It holds two position switches inside a clamp housing and a connector box outside; 400 a year. Datum: corner of the housing's notch; x to the rear, y outward from the seat, z from mid-height.
- Seat: x = 0 to 34, z = ±23.5, stepping to ±25.5 at x = 19. M5 thread at x = 27.5, z = 20.5; a 7.5 mm steel sleeve takes its clamping force.
- Housing slot: 11 mm high, x = −58 to 15.3, inward from the seat. From the seat to y = −25 it is wider, to x = 20, for the switch leads. It also opens through the wall at x = 0, up to y = 12.3. Keep dust out.
- Switches: 6 x 8 x 5.5 mm, M3 from below, sensing faces at y = −44. One at x = 11, adjustable by 0.8 mm each way; one adjustable from x = −52.3 to −32.3. Both must stay square.
- Connector box: two 2.5 mm countersunk screws from the housing side at x = 8.7, z = ±19; two 1.6 mm leads enter at x = 16.3, z = ±3.5.

Rail, flange, ledges and covers in one piece would be awkward to mill, so the carrier is moulded in glass-filled nylon. A 2.5 mm flange follows the stepped seat. From it an L-shaped rail, about 2.5 mm thick at the switches, enters the slot and turns forward to the far switch. A 2 mm rib below stiffens the long leg and still clears the slot.

One switch has a 20 mm slot, the other a slot with 0.8 mm of travel each way. A step and two ribs behind them, 0.1 mm clear, keep them square. A slide in the mould forms both slots, and the walls have 0.5° of draft.

An upright tongue, 15 mm wide and 14 mm high, lies over the slot's opening at x = 0 and closes it. The hole for the M5 sleeve is 7.6 mm. A window of 3.2 x 10.2 mm passes both leads. A thin fence stands between the box and the M5 screw.

The part in FreeCAD (millimetres):

```python
"""Cassette carrier."""

import math
import FreeCAD as App
import Part
from FreeCAD import Vector

CLEAR = {3: 3.4, 6: 6.6, 8: 9, 10: 10.2}
CRANK_R = 28
OVER_CENTRE = 1
FORK_X = CRANK_R + OVER_CENTRE
BODY_T = 23.5
BAND_T = 25.5
BAND_X = 115
NOTCH_X = 96
SLOT_Z = 5.5
NECK_L = 26
PAD_X = 49.5
PAD_L = 6
FLAG_X = FORK_X + NECK_L
FLANGE_X, FLANGE_T, FIX_X, FIX_Z = (0, 33.5), 2.5, 27.5, 20.5
SLEEVE_HOLE = 7.6
FENCE_X, FENCE_T, FENCE_H, FENCE_Z = 21.2, 1.4, 7.5, (-6.5, BODY_T - 0.5)
SHUTTER_T, SHUTTER_H, SHUTTER_W = 1.5, 14, 15  # lies on the mouth of the slot and closes it
RAIL_X, RAIL_Y, RAIL_Z = (-55.5, 15.2), (-44, -33), (-3, -0.5)
RAIL_RIB, RAIL_SLOT, MOULD_DRAFT = 2, 20, 0.5
SWITCH_SIZE = (6, 8, 5.5)
OPEN_SWITCH_X = -52.3
SWITCH_SET = 0.8
SWITCH_X = (OPEN_SWITCH_X, FLAG_X + PAD_X + PAD_L / 2 - OVER_CENTRE / 2 - NOTCH_X)
SWITCH_Y = RAIL_Y[0] + SWITCH_SIZE[1] / 2
LEDGE_Y, LEDGE_H, LEDGE_RIB, LEDGE_RIB_X = RAIL_Y[0] + SWITCH_SIZE[1] + 0.1, 1.1, 1.4, (9.2, 12.8)  # keeps the switches square
LEAD_HOLE_X = 17
LEAD_HOLE = (3.2, 10.2)
BOX_SCREW = 2.5
BOX_SCREW_HOLE = 2.8
BOX_SCREW_AT = (8.7, 19)
BOX_SCREW_SUNK = 0.2

draft = math.tan(math.radians(MOULD_DRAFT))


def outline(*corners):
    """A flat face with these corners."""
    points = [Vector(*c) for c in corners]
    return Part.Face(Part.makePolygon(points + points[:1]))


def mirrored(corners):
    """The corners, and back along their image in the first axis."""
    return [*corners, *[(x, y, -z) for x, y, z in reversed(corners)]]


def rail_front(y):
    """The drafted front edge of the rail's leg."""
    return FLANGE_X[0] + y * draft


def switch_slots():
    slots = []
    width = CLEAR[3]
    for x, length in ((SWITCH_X[0] + RAIL_SLOT / 2, RAIL_SLOT), (SWITCH_X[1], 2 * SWITCH_SET)):
        x0, x1 = x - length / 2, x + length / 2
        slot = Part.makeBox(length, width, 2 * SLOT_Z, Vector(x0, SWITCH_Y - width / 2, -SLOT_Z))
        ends = [Part.makeCylinder(width / 2, 2 * SLOT_Z, Vector(end, SWITCH_Y, -SLOT_Z)) for end in (x0, x1)]
        slots.append(slot.multiFuse(ends).removeSplitter())
    return slots


def switch_ledge():
    """A step behind the switch for open, and two ribs behind the one for closed."""
    z, top = RAIL_Z[1], RAIL_Z[1] + LEDGE_H
    x0, x1 = RAIL_X[0] + 1, rail_front(RAIL_Y[1]) - 1
    plans = [outline((x0, LEDGE_Y, z), (x1, LEDGE_Y, z), (x1, RAIL_Y[1], z), (x0, RAIL_Y[1], z))]
    for x in LEDGE_RIB_X:
        tip_half, root_half = LEDGE_RIB / 2, LEDGE_RIB / 2 - draft * LEDGE_Y
        plans.append(outline((x - tip_half, LEDGE_Y, z), (x + tip_half, LEDGE_Y, z), (x + root_half, 0, z), (x - root_half, 0, z)))
    # everything below the drafted top
    y0, y1 = LEDGE_Y - 1, 1
    below = outline(
        (RAIL_X[0], y0, z - 1),
        (RAIL_X[0], y1, z - 1),
        (RAIL_X[0], y1, top + draft * (y1 - LEDGE_Y)),
        (RAIL_X[0], y0, top + draft * (y0 - LEDGE_Y)),
    ).extrude(Vector(RAIL_X[1] - RAIL_X[0], 0, 0))
    return [plan.extrude(Vector(0, 0, 2 * LEDGE_H)).common(below) for plan in plans]


def across_flange(shape):
    """The edges that run through the thickness of the flange."""
    return [e for e in shape.Edges if abs(e.CenterOfMass.y - FLANGE_T / 2) < 0.01]


def drafted_wall(x0, x1, z0, z1, height):
    """A wall on the flange that thins toward its free edge."""
    wires = []
    for y, inset in ((FLANGE_T, 0), (FLANGE_T + height, height * draft)):
        a, b, c, d = x0 + inset, x1 - inset, z0 + inset, z1 - inset
        wires.append(Part.makePolygon([Vector(a, y, c), Vector(b, y, c), Vector(b, y, d), Vector(a, y, d), Vector(a, y, c)]))
    return Part.makeLoft(wires, True, True)


# the rail thins toward its free edge
thick = [(y, RAIL_Z[0] - draft * (y - SWITCH_Y), RAIL_Z[1] + draft * (y - SWITCH_Y)) for y in (RAIL_Y[0], 0)]
start = RAIL_X[0] - 1
rail = outline(*[(start, y, low) for y, low, _ in thick], *[(start, y, high) for y, _, high in thick[::-1]])
rail = rail.extrude(Vector(RAIL_X[1] - RAIL_X[0] + 2, 0, 0))
plan = outline(
    (RAIL_X[0] + 0.1, RAIL_Y[0], -SLOT_Z),
    (RAIL_X[1] - 0.4, RAIL_Y[0], -SLOT_Z),
    (RAIL_X[1], 0, -SLOT_Z),
    (rail_front(0), 0, -SLOT_Z),
    (rail_front(RAIL_Y[1]), RAIL_Y[1], -SLOT_Z),
    (RAIL_X[0], RAIL_Y[1], -SLOT_Z),
)
rail = rail.common(plan.extrude(Vector(0, 0, 2 * SLOT_Z)))
rib = Part.makeBox(
    rail_front(RAIL_Y[1]) - 1 - (RAIL_X[0] + 1),
    RAIL_RIB,
    RAIL_RIB + 0.5,
    Vector(RAIL_X[0] + 1, RAIL_Y[1] - RAIL_RIB, RAIL_Z[0] - RAIL_RIB),
)
rail = rail.multiFuse([rib, *switch_ledge()]).removeSplitter()
for slot in switch_slots():
    rail = rail.cut(slot)

band_x = BAND_X - NOTCH_X
flange = outline(*mirrored([(FLANGE_X[0], 0, BODY_T), (band_x, 0, BODY_T), (band_x, 0, BAND_T), (FLANGE_X[1], 0, BAND_T)]))
flange = flange.extrude(Vector(0, FLANGE_T, 0))
# all corners but the inner ones, where the band begins
corners = [e for e in across_flange(flange) if e.CenterOfMass.x < 1 or abs(e.CenterOfMass.z) > BODY_T + 1]
flange = flange.makeFillet(0.5, corners)
flange = flange.cut(Part.makeCylinder(SLEEVE_HOLE / 2, FLANGE_T, Vector(FIX_X, 0, FIX_Z), Vector(0, 1, 0)))
lead_hole = Part.makeBox(LEAD_HOLE[0], FLANGE_T, LEAD_HOLE[1], Vector(LEAD_HOLE_X - LEAD_HOLE[0] / 2, 0, -LEAD_HOLE[1] / 2))
flange = flange.cut(lead_hole.makeFillet(1, across_flange(lead_hole)))
for side in (1, -1):
    place = Vector(BOX_SCREW_AT[0], 0, side * BOX_SCREW_AT[1])
    head = BOX_SCREW + BOX_SCREW_SUNK
    flange = flange.cut(Part.makeCylinder(BOX_SCREW_HOLE / 2, FLANGE_T, place, Vector(0, 1, 0)))
    flange = flange.cut(Part.makeCone(head, BOX_SCREW_HOLE / 2, head - BOX_SCREW_HOLE / 2, place, Vector(0, 1, 0)))

fence = drafted_wall(FENCE_X, FENCE_X + FENCE_T, *FENCE_Z, FENCE_H)
shutter = drafted_wall(FLANGE_X[0], FLANGE_X[0] + SHUTTER_T, -SHUTTER_W / 2, SHUTTER_W / 2, SHUTTER_H - FLANGE_T)
carrier = flange.multiFuse([rail, fence, shutter]).removeSplitter()

result = carrier
Part.show(result)
```
